This corner post of an air shower's hollow side wall carries a door and one edge of the wall's removable panels.

Datum: x outward from the passage face, y from mid-booth, z from the post's foot.

- Height 1980; end face at y 500.
- The outer wall sheet, inner face at x 249, ends at y 497 and needs a lap.
- Hinges at z 118.5, 1505.5 and 1795.5: four M4 screws each, at y 470 and 488, 20 above and below. Backing plates 43 x 90, centred on y 473. Adjustment 1.5 each way.
- The door's stop ends at y 446.4.
- Panels, 860 wide, lie flush at x 0 and need 25 depth. The opening is 800 wide.
- Panel posts, with 6 mm spigots: y 416, z 98, 494, 600, 1070, 1540, 1643, 1885.
- Behind each post a gusset, 1.5 thick and 14 deep, is welded round the back of the rebate, from lip to jamb. It reaches y 448, and y 470 at z 1070.
- Sills reach out to y 432.8 in the lowest and highest 70.
- Loads: door about 33 kg, centred 398 from its pins; 200 N per panel post; 2.1 kN lifting.
- Visible; wiped with alcohol.
- 300 a year.

Lap, end face, jamb, panel rebate and lip follow one another round the corner, so one sheet with four bends can form them all. No weld then runs along a visible edge.

The jamb is 67 mm deep. That takes the door and its stop, and leaves flat sheet for the hinges' backing plates even when they are shifted by 1.5 mm. The twelve hinge holes are 7 mm for M4 screws, which gives that shift. The door pulls on its top hinge with 33 x 9.81 x 398 / 1677 = 77 N, and the plate spreads this over the thin jamb.

The rebate is 25 mm deep. Its lip, 33 mm wide, has seven 6.2 mm holes for the posts, and is cut away for 70.2 mm at each end to let the sills in.

Lifting puts on average 2100 / 350 = 6 MPa on the section at the cut ends, which is little for 1 mm sheet. The lip alone is too weak for the panels: 200 N on a post, 17 mm from the rebate, bends some 44 mm of its length with 200 x 17 / (44 x 1² / 6) = 464 MPa, and 304 yields at about 210. The gusset behind each post takes this bending at 200 x 17 / (1.5 x 14² / 6) = 69 MPa, so with the gussets 1 mm sheet will do.

Brushed 304 withstands the alcohol. The post is laser-cut and folded, then regrained and passivated after welding.

The model, in CadQuery:

```python
"""Exit hinge column."""

import cadquery as cq

WIDTH, DEPTH, HEIGHT = 1300, 1000, 2100
PASSAGE = 800
BASE_H, ROOF_H = 50, 70
SKIN = 1
LONG_R = 3  # inside radius of the long bends in the outer skin, which are made in a wide die
SEAM = 0.2  # gap at a welded edge
CEILING = HEIGHT - ROOF_H
CABINET_W, CABINET_H = (WIDTH - PASSAGE) / 2, CEILING - BASE_H
BACK = CABINET_W - SKIN  # inside of the outer wall
REBATE, REBATE_Y, OPENING_Y = 25, 433, 400  # the step that the wall panels lie in
SILL_LIP = 70
TAB = 20  # welding flanges
LAP_Y = DEPTH / 2 - TAB
PANEL_SCREW_Y = 416
POST_SPIGOT = 6
RETURN_SCREWS, NOZZLE_PANEL_SCREWS, COVER_SCREWS = (148, 544), (650, 1120, 1590), (1693, 1935)
PANEL_SCREWS = [(PANEL_SCREW_Y, z) for z in RETURN_SCREWS + NOZZLE_PANEL_SCREWS + COVER_SCREWS]
HINGE_Y = DEPTH / 2 + 8
HINGE_Z = (201, 1588, 1878)
KNUCKLE_L = 64
BUSH_FLANGE = 1
LEAF_FLOAT_HOLE = 7  # leaf and plate clamp the jamb between them, and are set by 1.5 each way until the pins are in line
LEAF_SCREWS = [(y, z) for y in (20, 38) for z in (-20, 20)]  # from the pin's axis and the leaf's middle
LEAF_Z = (KNUCKLE_L + BUSH_FLANGE) / 2


def holes(d, x, points, reach=5):
    """Cutters along x for holes at the (y, z) points, reach to each side of the sheet's face at x."""
    return cq.Workplane("YZ", origin=(x, 0, 0)).pushPoints(points).circle(d / 2).extrude(reach, both=True)


def bend(body, corners, radius):
    """Round the upright edges that stand on the corners."""
    spots = [(round(x), round(y)) for x, y in corners]
    return (
        body.edges("|Z")
        .filter(lambda e: (round(e.Center().x), round(e.Center().y)) in spots)
        .fillet(radius)
    )


def column():
    """The lap for the outer wall, the face, the jamb and its rebate in one sheet, at +y and standing on z = 0."""
    front = DEPTH / 2
    outside = [(BACK, LAP_Y), (BACK, front), (0, front), (0, REBATE_Y), (REBATE, REBATE_Y), (REBATE, OPENING_Y)]
    inside = [
        (BACK - SKIN, LAP_Y),
        (BACK - SKIN, front - SKIN),
        (SKIN, front - SKIN),
        (SKIN, REBATE_Y + SKIN),
        (REBATE + SKIN, REBATE_Y + SKIN),
        (REBATE + SKIN, OPENING_Y),
    ]
    post = cq.Workplane("XY").polyline(outside + inside[::-1]).close().extrude(CABINET_H)
    # the last bend is folded the other way
    post = bend(post, inside[1:4] + [outside[4]], LONG_R)
    post = bend(post, outside[1:4] + [inside[4]], LONG_R + SKIN)

    for z in (0, CABINET_H):  # the sills' lips take the place of the column's
        notch = cq.Workplane("XY", origin=(REBATE - LONG_R, 0, z - SILL_LIP - SEAM)).box(
            LONG_R + 5, REBATE_Y + 5, 2 * (SILL_LIP + SEAM), centered=False
        )
        post = post.cut(notch)
    return post.cut(holes(POST_SPIGOT + SEAM, REBATE, [(y, z - BASE_H) for y, z in PANEL_SCREWS]))


leaf_points = [(HINGE_Y - y, h - LEAF_Z + z - BASE_H) for h in HINGE_Z for y, z in LEAF_SCREWS]
result = column().cut(holes(LEAF_FLOAT_HOLE, 0, leaf_points))
```
